The cast-iron impeller of a water pump has a 100 mm neck on each side, and round each neck this part forms the narrow, renewable gap that holds back the water at delivery pressure. It sits in a 108 mm bore in cast iron, 11 mm deep, which ends on the low-pressure side at a shoulder open to 103 mm. The neck turns at 2,900 rpm and may run 0.08 mm off centre under load (an estimate), the pressure across the gap reaches 3.2 bar, the water is clean and cold, and two per pump make 6,000 a year.

Should the neck touch at π × 0.1 × 48.3 = 15 m/s, iron on iron could seize. Bronze runs against iron without that, and as the softer partner it wears before the impeller does. Continuously cast tube is close to the size needed, so turning wastes little of a dear metal.

The outside is 108.1 mm, a press fit of 0.1 mm. It puts about 110,000 × 0.1 / 108 = 100 MPa into the ring, and no screw or pin is needed. The water helps, as it pushes the ring against its shoulder.

Pressing closes the bore by about 0.09 mm. I therefore turn it to 100.5 mm, which leaves 0.4 mm on diameter, or 0.2 mm all round, against the neck's 0.08 mm of movement.

The length of 11 mm fills the seat. All edges have 0.5 mm chamfers, so that the ring starts straight, whichever way round it is fitted.

The model, in CadQuery:

```python
"""Wear ring."""

import cadquery as cq

NECK_D = 100
WEAR_D = 108
WEAR_LONG = 11
WEAR_PLAY = 0.5
WEAR_RING = NECK_D + WEAR_PLAY, WEAR_D + 0.1, WEAR_LONG  # the water pushes each ring against its shoulder


def ring(bore, outside, thick):
    return cq.Workplane("XY").circle(outside / 2).circle(bore / 2).extrude(thick)


wear = ring(*WEAR_RING).edges("%CIRCLE").chamfer(0.5)

result = wear
```
